Button cells are dangerous to children, so this cover on a toy's backpack may open only with a tool, and its screw must not come loose from it.

Datum: the axis of the three cells, which lie across the pack; "rear" is outward. The cells reach 5.8 to the rear. The cover sits on a flat rim that lies 3.3 behind the datum at its height and leans rearward by 0.2 mm for each mm up. The rim is up to 25.8 wide. Above, a fixed brow begins 9.35 up; behind its edge is a pocket 5.7 wide and 1.95 high, whose rear wall is 5.85 behind the datum. Just below the brow, from 7.6 up and 21.6 wide, the rim gives way to a recess whose floor is 1.9 behind the datum.

Below, 11.1 down on the centreline, is an M2 thread 3 long, starting 0.3 behind the datum. A conical seat surrounds it, widening at 25° to its axis from 4.3 to at most 5.1, where it ends at the rim. The screw is M2 × 8, threaded over its last 3 mm, with a 1.4 waist and a head 3.8 across. 200,000 a year.

One screw is enough if the other end hooks in. The door is a hollow ABS cap with side walls of 1.2 and a rear wall of 1.4, whose inner face clears the cells by 0.2.

A tongue at the top, 5.4 wide and 1.25 thick, reaches 1.75 under the brow. The door is hooked in at a slant and swung shut. At the bottom, a boss ends in a cone that centres in the seat, so the screw finds its thread.

The screw is kept by a hole of 1.7 in a floor 1.4 thick. Its 2 mm thread is driven through once; after that the 1.4 waist lies in the hole. Ahead of the floor the bore is 2.3 wide and leaves the thread 3.6 to draw back, more than the 3 it needs to leave the insert. The head sits in a well, 0.7 below the surface.

Two shallow grooves near the top give a thumb some grip. All of it draws front to rear, without side cores.

The model, in FreeCAD:

```python
"""Battery door. x runs across from the centreline, y to the rear and z up; the cells' axis, the datum, lies at y = 15.3, z = 106.2."""

import math
import FreeCAD as App
import Part
from FreeCAD import Vector


def whole(half):
    """A symmetric outline from its half at a >= 0."""
    return [*half, *((-a, b) for a, b in half[::-1] if a)]


DRAFT = 1.5  # degrees
CLEAR_D = 2.3
BACK_Y = 11
PACK_Y, PACK_Z, PACK_RAKE, PACK_BACK_Y = 17, 108, 0.2, 22.7  # the raked middle plane of the frame; the rear face
PACK_FRAME_T = 4
PACK_BACK = whole([(5.6, 91.9), (11.7, 100.2), (12.4, 114), (10.6, 118.5)])  # the door, and the brow above it
DOOR_Z, DOOR_T, DOOR_WALL, DOOR_PLAY = 115.4, 1.4, 1.2, 0.15
TONGUE_W = 5.4
TONGUE_L = 1.9
TONGUE_T = 1.25
POCKET_FLOOR_Y = 12.5
INSERT_Y = 15.6
DOOR_SCREW_Z, DOOR_HEAD_Y, DOOR_FLOOR, DOOR_BOSS_D, DOOR_HOLE_D = 95.1, 20.6, 1.4, 6, 1.7
DOOR_CONE_D, DOOR_CONE_ANGLE = 4.2, 25  # the end of the door's boss centres in a cone over the insert
DOOR_HEAD_D = 3.8
LEAN = math.tan(math.radians(DRAFT))
REARWARD = Vector(0, 1, 0)


def inset(outline, by):
    """A counterclockwise outline with its corners drawn in."""
    corners = [Vector(a, b, 0) for a, b in outline]
    out = []
    for before, p, after in zip(corners[-1:] + corners, corners, corners[1:] + corners[:1]):
        n1, n2 = (Vector(-d.y, d.x, 0).normalize() for d in (p - before, after - p))
        moved = p + (n1 + n2) * (by / (1 + n1.dot(n2)))
        out.append((moved.x, moved.y))
    return out


def ring(outline, y, corner):
    """An outline laid at this y, its corners rounded over this length."""
    points = [Vector(a, y, b) for a, b in outline]

    def toward(p, q):
        return p + (q - p) * min(corner / (q - p).Length, 0.45)

    bends = [(toward(p, before), p, toward(p, after)) for before, p, after in zip(points[-1:] + points, points, points[1:] + points[:1])]
    edges = []
    for bend, following in zip(bends, bends[1:] + bends[:1]):
        curve = Part.BezierCurve()
        curve.setPoles(list(bend))
        edges += [curve.toShape(), Part.makeLine(bend[2], following[0])]
    return Part.Wire(edges)


def plate(outline, top, foot, corner, bevel=0):
    """A flat-topped block with drafted sides and, if asked for, a bevelled edge."""
    tall = top - bevel
    rings = [ring(inset(outline, -LEAN * (tall - foot)), foot, corner), ring(outline, tall, corner)]
    if bevel:
        rings.append(ring(inset(outline, bevel), top, corner))
    return Part.makeLoft(rings, True, True)


def bore(low, high, d):
    """A plain hole on the screw's axis."""
    return Part.makeCylinder(d / 2, high - low, Vector(0, low, DOOR_SCREW_Z), REARWARD)


def prism(points, width):
    """A profile of (y, z) points, extruded evenly about the centreline."""
    corners = [Vector(-width / 2, y, z) for y, z in points]
    return Part.Face(Part.makePolygon(corners + corners[:1])).extrude(Vector(width, 0, 0))


def seat_y(z):
    """The raked rear face of the frame, on which the door's rim lies."""
    return PACK_Y + PACK_RAKE * (z - PACK_Z) + PACK_FRAME_T / 2


# a cap that hooks in at the top and is screwed at the bottom; the screw's thread draws back into its boss
inside_y = PACK_BACK_Y - DOOR_T
hump = plate(PACK_BACK, PACK_BACK_Y, POCKET_FLOOR_Y, 1.5, 0.4)
door = hump.common(prism([(seat_y(80), 80), (30, 80), (30, DOOR_Z), (seat_y(DOOR_Z), DOOR_Z)], 100))
room = plate(inset(PACK_BACK, DOOR_WALL), inside_y, BACK_Y, 0.9)
door = door.cut(room.common(Part.makeBox(100, 50, DOOR_Z - DOOR_WALL, Vector(-50, 0, 0))))

# the boss, thicker toward the wall
rise = (DOOR_BOSS_D - DOOR_CONE_D) / 2 / math.tan(math.radians(DOOR_CONE_ANGLE))
cone = Part.makeCone(DOOR_CONE_D / 2, DOOR_BOSS_D / 2, rise, Vector(0, INSERT_Y, DOOR_SCREW_Z), REARWARD)
post_y = INSERT_Y + rise
post_l = inside_y + 0.5 - post_y
post = Part.makeCone(DOOR_BOSS_D / 2, DOOR_BOSS_D / 2 + post_l * LEAN / 2, post_l, Vector(0, post_y, DOOR_SCREW_Z), REARWARD)
door = door.multiFuse([cone, post]).removeSplitter()

door = door.cut(bore(DOOR_HEAD_Y, 24, DOOR_HEAD_D + 0.3)).cut(bore(0, 24, DOOR_HOLE_D))

# a cored hole with a little draft, CLEAR_D across at half its depth
mouth = INSERT_Y - 0.2
depth = DOOR_HEAD_Y - DOOR_FLOOR - mouth
taper = depth * LEAN / 5
door = door.cut(Part.makeCone(CLEAR_D / 2 + taper, CLEAR_D / 2 - taper, depth, Vector(0, mouth, DOOR_SCREW_Z), REARWARD))

# the tongue
top_y, root_z, tip_z = inside_y - DOOR_PLAY - 0.05, DOOR_Z - DOOR_WALL - 0.2, DOOR_Z + TONGUE_L
tongue = prism([
    (inside_y + 0.1, root_z),
    (top_y - TONGUE_T, root_z),
    (top_y - TONGUE_T, tip_z),
    (top_y - 0.3, tip_z),
    (top_y, tip_z - 0.4),
    (top_y, DOOR_Z),
    (inside_y + 0.1, DOOR_Z),
], TONGUE_W)
door = door.fuse(tongue).removeSplitter()

# thumb grooves
for z in (DOOR_Z - 5, DOOR_Z - 3):
    a, b = Vector(-4.5, PACK_BACK_Y, z - 0.5), Vector(4.5, PACK_BACK_Y, z - 0.5)
    c, d = Vector(4.5, PACK_BACK_Y, z + 0.5), Vector(-4.5, PACK_BACK_Y, z + 0.5)
    slot = Part.Wire([
        Part.makeLine(a, b),
        Part.Arc(b, Vector(5, PACK_BACK_Y, z), c).toShape(),
        Part.makeLine(c, d),
        Part.Arc(d, Vector(-5, PACK_BACK_Y, z), a).toShape(),
    ])
    door = door.cut(Part.Face(slot).extrude(Vector(0, -0.3, 0)))

result = door.removeSplitter()
Part.show(result)
```
